This is one side wall of a grab's shell, together with the arm it swings on. Datum: the pivot axis, shell open, x outward, z up; y from the grab's middle.

- At the arm, a 110 mm hub sits at (0, 0) and an 80 mm lever boss at (−112.5, 120.7). A timing link sweeps past at y 429.
- Floor and lip end at y 588. Their outer face runs from the lip edge (640, −620) to the heel (673, 329).
- The back plate lies on the edge from the heel to (79, 214).
- From the lip edge a straight closing edge, 390 mm long, runs towards (256, −552) and meets the other shell.

If this shell jams near closing, ram and link together put 205 kN on the lever boss, straight up when turned back to this pose. Wet ash must drain. 30 a year.

The arm has to stay inside the link, while the panel has to reach the ends of the floor, 180 mm further out. Three plates would need two welds across the loaded arm. One 12 mm S355 plate, laser-cut and creased twice by 33° on the brake, needs none.

The first crease is centred 182 mm from the pivot, so hub and boss sit on flat plate. The arm's outer face is at y 420, 9 mm clear of the link. The creases lean 20°, and their inside radius is 20 mm.

Beside the hub the arm is about 262 mm deep. There 205 kN × 57 mm gives 85 MPa in bending, so 12 mm is ample. The edge runs round the lever boss at 56 mm radius, and a 120 mm radius leads from the arm to the closing edge without a notch.

The two holes are 0.4 mm over their bosses for welding. Eleven 13 mm holes in the panel let water out.

The model, in CadQuery:

```python
"""Side left rear.

The origin lies on the pivot axis, in the arm's inner face at the brief's y 408; z runs outward from the grab's middle.
The brief's view, x to the right and z up, is turned 20 degrees anticlockwise here, so that the creases run along y.
"""

import math
import cadquery as cq


def sin(a):
    return math.sin(math.radians(a))


def cos(a):
    return math.cos(math.radians(a))


def tan(a):
    return math.tan(math.radians(a))


def polar(r, a, origin=(0, 0)):
    return origin[0] + r * cos(a), origin[1] + r * sin(a)


WELD_PLAY = 0.4
PIVOT_X = 500
TRAVEL = 80
LEVER_R, LEVER_ANGLE = 165, 133
LEVER = polar(LEVER_R, LEVER_ANGLE)
PLATE_T, SHELL_Y, ARM_Y = 12, 600, 420
LIP_DROP, LIP_GAP, CLOSING_EDGE = 738, 0.6, 390
LIP = polar(LIP_DROP, TRAVEL - 90, polar(PIVOT_X - LIP_GAP, TRAVEL + 180))
FLOOR_L, FLOOR_ANGLE, BACK_L, BACK_ANGLE = 950, 88, 605, 11
HEEL = polar(FLOOR_L, FLOOR_ANGLE, LIP)
SHOULDER = polar(-BACK_L, BACK_ANGLE, HEEL)
JAW = polar(CLOSING_EDGE, TRAVEL + 90, LIP)
KNEE, KNEE_R, THROAT_R, LEVER_EYE_R = (15, -184), 40, 120, 56
CREASE_LEAN, CREASE_AT, CREASE_ANGLE, CREASE_R, CREASE_K = 20, 182, 33, 20, 0.43
DRAIN_D, DRAIN_FIRST, DRAIN_PITCH, DRAIN_STEP, DRAIN_COLUMNS = 13, (555, -508), 99, 95, (6, 4, 1)
HUB_D = 110
BOSS_D = 80


def apex(before, centre, r, after):
    """The corner of an anticlockwise outline whose fillet r lies about centre."""
    ways = [math.degrees(math.atan2(centre[1] - p[1], centre[0] - p[0]) + k * math.asin(r / math.dist(p, centre))) for p, k in ((before, -1), (after, 1))]
    return (*meet(before, ways[0], after, ways[1]), r)


def meet(p, a, q, b):
    """Where the line through p at angle a crosses that through q at angle b."""
    return polar(((q[0] - p[0]) * sin(b) - (q[1] - p[1]) * cos(b)) / sin(b - a), a, p)


CREASE_ARC = math.radians(CREASE_ANGLE) * (CREASE_R + CREASE_K * PLATE_T)
CREASE_SETBACK = (CREASE_R + PLATE_T / 2) * tan(CREASE_ANGLE / 2)
CREASE_RUN = (SHELL_Y - ARM_Y) / tan(CREASE_ANGLE)
SLOPE_L = (SHELL_Y - ARM_Y) / sin(CREASE_ANGLE) - 2 * CREASE_SETBACK
CREASES_BENT = [CREASE_AT - CREASE_SETBACK, CREASE_AT + CREASE_SETBACK * cos(CREASE_ANGLE),
                CREASE_AT + CREASE_RUN - CREASE_SETBACK * cos(CREASE_ANGLE), CREASE_AT + CREASE_RUN + CREASE_SETBACK]
CREASES_FLAT = [CREASES_BENT[0] + s for s in (0, CREASE_ARC, CREASE_ARC + SLOPE_L, 2 * CREASE_ARC + SLOPE_L)]


def square_to_creases(p):
    return (p[0] * cos(CREASE_LEAN) - p[1] * sin(CREASE_LEAN), p[0] * sin(CREASE_LEAN) + p[1] * cos(CREASE_LEAN), *p[2:])


def on_blank(p):
    u, *rest = square_to_creases(p)
    if u > CREASES_BENT[3]:
        u += CREASES_FLAT[3] - CREASES_BENT[3]
    elif u > CREASES_BENT[1]:
        u = CREASES_FLAT[1] + (u - CREASES_BENT[1]) / cos(CREASE_ANGLE)
    return (u, *rest)


def over_creases(p, angle, *eases):
    """An edge's corners on the blank at the ends of the creases and just past them; it is eased off its neighbour for the weld."""
    u, v = square_to_creases(p)
    stations = zip([*CREASES_FLAT, CREASES_FLAT[3] + CREASE_R], [*CREASES_BENT, CREASES_BENT[3] + CREASE_R], eases)
    return [(s, v + (at - u) * tan(angle + CREASE_LEAN) + ease) for s, at, ease in stations]


def side_blank():
    """The flat plate, through corners (x, y) or (x, y, fillet radius)."""
    throat = (*meet(KNEE, -CREASE_LEAN, JAW, 90), THROAT_R)
    corners = [on_blank(LIP), on_blank(HEEL), *over_creases(HEEL, BACK_ANGLE, 0, -5, -3, -7.5, 0)[::-1], on_blank(SHOULDER),
               on_blank(apex(SHOULDER, LEVER, LEVER_EYE_R, KNEE)), on_blank((*KNEE, KNEE_R)), on_blank(throat),
               on_blank(polar(1, 90, JAW)), *over_creases(LIP, TRAVEL - 90, 0, 1, 1, 0)[2:]]
    blank = (
        cq.Workplane("XY")
        .polyline([c[:2] for c in corners]).close()
        .moveTo(0, 0).circle((HUB_D + WELD_PLAY) / 2)
        .moveTo(*on_blank(LEVER)).circle((BOSS_D + WELD_PLAY) / 2)
        .extrude(PLATE_T)
    )
    for x, y, r in [c for c in corners if len(c) == 3]:
        blank = blank.edges(cq.selectors.NearestToPointSelector((x, y, PLATE_T / 2))).fillet(r)
    return blank


def drain_holes():
    spots = [polar(row * DRAIN_PITCH, FLOOR_ANGLE + 1, polar(column * DRAIN_STEP, TRAVEL + 90, DRAIN_FIRST))
             for column, rows in enumerate(DRAIN_COLUMNS) for row in range(rows)]
    return (
        cq.Workplane("XY")
        .pushPoints([square_to_creases(p) for p in spots])
        .circle(DRAIN_D / 2)
        .extrude(SHELL_Y - ARM_Y + 2 * PLATE_T)
    )


blank, ends = side_blank(), [-FLOOR_L, *CREASES_FLAT, FLOOR_L]
strips = [
    blank.intersect(cq.Workplane("XY", origin=(a, 0, 0)).box(b - a, 2 * FLOOR_L, 3 * PLATE_T, centered=(False, True, True)))
    for a, b in zip(ends, ends[1:])
]


def bent(start, turn, share):
    axis_z = PLATE_T + CREASE_R if turn > 0 else -CREASE_R
    return (cq.Location((start, 0, axis_z), (0, 1, 0), -turn * share * CREASE_ANGLE)
            * cq.Location((-start - share * CREASE_ARC, 0, -axis_z)))


def crease_section(strip, start, share):
    spans = [sorted(v.Y for v in strip.vertices().vals() if abs(v.X - x) < 0.01) for x in (start, start + CREASE_ARC)]
    low, high = (spans[0][i] + share * (spans[1][i] - spans[0][i]) for i in (0, -1))
    x = start + share * CREASE_ARC
    return cq.Wire.makePolygon([(x, low, 0), (x, high, 0), (x, high, PLATE_T), (x, low, PLATE_T)], close=True)


part = strips[0]
place = cq.Location((0, 0, 0))
for k, turn in ((1, 1), (3, -1)):
    sections = [crease_section(strips[k], ends[k], i / 4).moved(place * bent(ends[k], turn, i / 4)) for i in range(5)]
    part = part.union(cq.Workplane(obj=cq.Solid.makeLoft(sections)))
    place = place * bent(ends[k], turn, 1)
    part = part.union(cq.Workplane(obj=strips[k + 1].val().moved(place)))

result = part.cut(drain_holes())
```
